Background: a pedal holds the shoe's cleat between the bars of two frames, crossed at 90° on one sleeve and sprung towards that angle. This part is the narrower frame, which works inside the other. All x values are from the latch centre along the sleeve.

Requirements:
- Rocks on an 11.94 mm sleeve, 16° each way from square, with a positive end to the travel.
- The other frame's rings begin at x = ±12.95.
- A spring coil, 18.8 mm outside and 12.2 mm long, sits on the sleeve at the centre and must be kept there.
- The coil's 3.2 mm legs run outward at 9.2 mm radius, parallel to the sleeve. They lie 18° to each side of a line from the axis, at 90° to the line joining this frame's two bars, and each must push the frame one way.
- Two opposite bars, centred 18.8 mm from the axis.
- 500 N at the middle of one bar.
- Wet and gritty; 20,000 a year; no casting or titanium at the maker.

The spring fills the middle, so the rings go outside it, from 9.4 to 12.7 mm out, 0.25 mm clear of the other frame. A boss on each ring reaches in to 6.3 mm. The two bosses leave 12.6 mm for the 12.2 mm coil, which keeps it central.

Each ring has a shoulder that carries one leg. A recess lets the leg move 16° round the ring, and a stop tooth backs the recess's far end, so the leg itself ends the travel.

The bars are 3 mm thick and 3.6 mm wide over a clear span of 18.6 mm. At 500 N they see 280 MPa with fixed ends and 570 MPa with free ones.

Metal injection moulding in 420 stainless forms bosses, teeth and recesses together. The piece is hardened and tempered to 34 HRC, then the bore is reamed to 12.1 mm and the piece is tumbled.

The part in FreeCAD (millimetres):

```python
"""Inner wing."""

from math import cos, radians, sin, tan

import FreeCAD as App
import Part
from FreeCAD import Vector

HUB_X = 17
LINER_FLANGE_L = 0.5
WING_TRAVEL = 16
WING_BORE, RING_R, BAR_R, BAR_T, WING_EDGE_R = 12.1, 8.9, 20.3, 3, 1.2
ARM_BLEND_R, ARM_KNEE, KNEE_R, CORNER_R = 3, 12, 8, 2.8
RING_T, RING_PLAY = 3.3, 0.25
OUTER_X = HUB_X - LINER_FLANGE_L - RING_PLAY
INNER_X = OUTER_X - RING_T - RING_PLAY
INNER_BAR_X, INNER_BAR_W, INNER_ROOT_W = 12, 3.6, 9.6
BOSS_R, BOSS_X, BOSS_NOSE_R, BOSS_RIB_R, BOSS_RIB_SPAN = 7.2, 6.3, 0.6, 8.8, 15
LUG_R, LUG_CREST, LUG_SPAN, LUG_CREST_R = 10.3, 18, 50, 1.5  # the shoulders that carry the spring's legs: radius, and degrees from the leg
RECESS_MOUTH = 2.3  # a recess runs this far out along the shoulder, to let the leg in
STOP_R, STOP_CREST, STOP_SPAN = 10.9, 18, 42  # the inner wing's stop teeth: radius, and degrees past the end of the travel
WIRE_D = 3.2
LEG_R = 9.2
LEG_ANGLE = 18  # degrees from legs_at to each leg of the spring


def polar(r, angle):
    return r * cos(radians(angle)), r * sin(radians(angle))


def rounded(corners, z):
    """A face at height z from corners (x, y) or (x, y, radius)."""
    points = [Vector(c[0], c[1], z) for c in corners]
    turns = []
    for i, corner in enumerate(corners):
        point = points[i]
        if len(corner) == 2:
            turns.append([point])
            continue
        r = corner[2]
        back = (points[i - 1] - point).normalize()
        on = (points[(i + 1) % len(points)] - point).normalize()
        half = back.getAngle(on) / 2
        reach = r / tan(half)
        middle = point + (back + on).normalize() * (r / sin(half) - r)
        turns.append([point + back * reach, middle, point + on * reach])
    edges = []
    for before, turn in zip(turns[-1:] + turns[:-1], turns):
        edges.append(Part.LineSegment(before[-1], turn[0]).toShape())
        if len(turn) == 3:
            edges.append(Part.Arc(*turn).toShape())
    return Part.Face(Part.Wire(edges))


def across(shape):
    """The shape with its x, y and z axes turned to y, z and x."""
    return shape.rotated(Vector(0, 0, 0), Vector(1, 1, 1), 120)


def four_quarters(quarter):
    """A block as high as the frame is long over its bars, from the corners of one quarter of its outline."""
    half = quarter + [(-x, y, r) for x, y, r in quarter[::-1]]
    outline = rounded(half + [(-x, -y, r) for x, y, r in half], -BAR_R)
    return outline.extrude(Vector(0, 0, 2 * BAR_R))


def leg_recess(leg, way):
    """Room for one leg of the spring: it rests on the shoulder at one end, and the other end stops the wing."""
    end = leg + way * WING_TRAVEL
    first = Vector(*polar(LEG_R - 0.2, leg))
    middle = Vector(*polar(LEG_R - 0.2, (leg + end) / 2))
    last = Vector(*polar(LEG_R - 0.2, end))
    arc = Part.Arc(first, middle, last).toShape()
    lines = Part.makePolygon([
        last,
        Vector(*polar(LEG_R + 0.3, end)),
        Vector(*polar(LEG_R + RECESS_MOUTH, leg)),
        first,
    ])
    outline = Part.Face(Part.Wire([arc] + lines.Edges)).makeOffset2D(WIRE_D / 2)
    return across(outline.extrude(Vector(0, 0, way * HUB_X)))


ring_x = INNER_X
bar_x = INNER_BAR_X
bar_w = INNER_BAR_W
root_w = INNER_ROOT_W
legs_at = 90

outside = [(ring_x, ARM_KNEE, KNEE_R), (bar_x, BAR_R, CORNER_R)]
inside = [(ring_x - RING_T, ARM_KNEE, KNEE_R - BAR_T), (bar_x + 0.6 - RING_T, BAR_R - BAR_T, 0.6)]

tip = root_w / 2 - (root_w - bar_w) / 2 * (BAR_R + 1) / (BAR_R - BAR_T / 2)
arms = [(BAR_R + 1, -tip), (BAR_R + 1, tip), (0, root_w / 2), (-BAR_R - 1, tip), (-BAR_R - 1, -tip), (0, -root_w / 2)]
side = rounded(arms, -HUB_X).extrude(Vector(0, 0, 2 * HUB_X))
side = side.fuse(Part.makeCylinder(RING_R, 2 * HUB_X, Vector(0, 0, -HUB_X))).removeSplitter()
blends = [e for e in side.Edges if e.BoundBox.ZLength > HUB_X and abs(e.CenterOfMass.x) < RING_R]
side = across(side.makeFillet(ARM_BLEND_R, blends))

frame = four_quarters(outside).cut(four_quarters(inside)).common(side)
frame = frame.makeFillet(WING_EDGE_R, frame.Edges)

for s in (1, -1):
    leg = legs_at - s * LEG_ANGLE
    crest, tail = polar(LUG_R, leg - s * LUG_CREST), polar(RING_R - 1, leg - s * LUG_SPAN)
    end = leg + s * WING_TRAVEL
    stop = [polar(RING_R - 1, end + s * STOP_SPAN), (*polar(STOP_R, end + s * STOP_CREST), LUG_CREST_R)]
    lug = rounded(
        [(0, 0), *stop, polar(LUG_R, leg), (*crest, LUG_CREST_R), tail][::-s],
        s * (ring_x - RING_T / 2) - (RING_T / 2 - 0.1),
    ).extrude(Vector(0, 0, RING_T - 0.2))
    lug = across(lug.makeFillet(0.6, [e for e in lug.Edges if e.BoundBox.ZLength < 1]))

    boss = Part.makeCylinder(BOSS_R, ring_x - 1 - BOSS_X, Vector(0, 0, s * BOSS_X), Vector(0, 0, s))
    nose = [e for e in boss.Edges if abs(e.CenterOfMass.z - s * BOSS_X) < 0.01]
    boss = across(boss.makeFillet(BOSS_NOSE_R, nose))

    rib = across(rounded([
        (0, 0),
        polar(BOSS_R - 0.1, legs_at + 180 - BOSS_RIB_SPAN),
        (*polar(BOSS_RIB_R, legs_at + 180), 1.2),
        polar(BOSS_R - 0.1, legs_at + 180 + BOSS_RIB_SPAN),
    ], s * (BOSS_X + BOSS_NOSE_R + 0.1)).extrude(Vector(0, 0, s * RING_T)))

    frame = frame.fuse(lug).fuse(boss).fuse(rib).cut(leg_recess(leg, s))

bore = across(Part.makeCylinder(WING_BORE / 2, 2 * HUB_X, Vector(0, 0, -HUB_X)))
result = frame.cut(bore).removeSplitter()
Part.show(result)
```
